A lifting boom swings on a 40 mm pin at the top of a welded column. This part carries the pin's bushes between the column's two plates.

- Datum: middle of the column, on the pin's axis. The plates' inner faces lie at ±44; each is 15 thick, with a 64.3 mm cut hole.
- The boom's cheeks run at ±60 and must not rub on the plates.
- Two dry bushes, 40 x 44 x 40 long, one at each end.
- Load: 30 kN upward from the boom, with up to 1.9 kN m trying to tip the pin sideways when a pane hangs at one side.
- The bushes must be in line, though the column is welded and too large to bore afterwards.
- 200 a year; outdoor use in light rain.

The column cannot be bored after welding, so the accurate bore goes into a separate piece that is never welded. I turn a spool from thick S355 tube. Its 44 mm seat runs right through in one pass, which puts both bushes on one axis.

The 110 mm middle is 88 long and fills the space between the plates. A 64 mm spigot at each end sits in the plate's hole and carries the boom's pull. The flat shoulders resist the tipping moment. Each shoulder has three M8 threads, 18 deep, on a 44 mm radius, for screws through the plates.

The spigots end at 59.5, half a millimetre proud of the plates and half short of the cheeks, so the cheeks run against the boss. With the bush centres 79 mm apart, the worse bush takes 15 + 24 = 39 kN, or 24 MPa on its 40 x 40 mm.

CAD program (FreeCAD, mm):

```python
"""Pivot boss. Finished on the lathe and not welded: it is set between the column plates with a spigot in each, and screwed. Origin in its middle."""

import math
import FreeCAD as App
import Part
from FreeCAD import Vector

UP = Vector(0, 0, 1)
PITCH = {3: 0.5, 4: 0.7, 5: 0.8, 6: 1, 8: 1.25, 10: 1.5, 12: 1.75, 16: 2, 20: 2.5, 24: 3}  # ISO coarse threads
COLUMN_Y = 59
COLUMN_T = 15
WEB_W = 2 * (COLUMN_Y - COLUMN_T)
BOSS_D = 64
MAIN_BUSH = (40, 44, 40)
SPOOL_D, SPOOL_SCREW_R, SPOOL_SCREWS = 110, 44, 3  # the pivot boss between the column plates


def polar(r, angle):
    return (r * math.cos(math.radians(angle)), r * math.sin(math.radians(angle)))


def ring_of(r, count, start=0):
    return [polar(r, start + 360 * k / count) for k in range(count)]


def at(point, way=UP):
    """A place whose z axis points that way."""
    return App.Placement(Vector(*point), App.Rotation(UP, Vector(*way)))


def tapped(d, depth):
    """A blind tapped hole under z = 0, with its deeper core hole and the drill's point."""
    core, floor = (d - PITCH[d]) / 2, -depth - 3 * PITCH[d]
    return turned((0, 0), (d / 2, 0), (d / 2, -depth), (core, -depth), (core, floor), (0, floor - 0.6 * core))


def tap(shape, d, depth, *places):
    hole = tapped(d, depth)
    return shape.cut([hole.transformed(place.toMatrix()) for place in places])


def turned(*profile):
    """Revolves a half section (radius, z)."""
    points = [Vector(x, 0, z) for x, z in profile]
    face = Part.Face(Part.makePolygon(points + points[:1]))
    solid = face.revolve(Vector(0, 0, 0), UP, 360)
    if solid.Volume < 0:
        solid.reverse()
    return solid


SPOOL_HOLES = ring_of(SPOOL_SCREW_R, SPOOL_SCREWS, 90)

seat, spigot, r, shoulder, end = MAIN_BUSH[1] / 2, BOSS_D / 2, SPOOL_D / 2, WEB_W / 2, COLUMN_Y + 0.5
half = [(r, shoulder - 1), (r - 1, shoulder), (spigot, shoulder), (spigot, end - 1), (spigot - 1, end), (seat + 1, end), (seat, end - 1)]
spool = turned(*half, *[(x, -z) for x, z in half[::-1]])
spool = tap(spool, 8, 18, *[at((*p, s * shoulder), (0, 0, s)) for p in SPOOL_HOLES for s in (-1, 1)])

result = spool
Part.show(result)
```
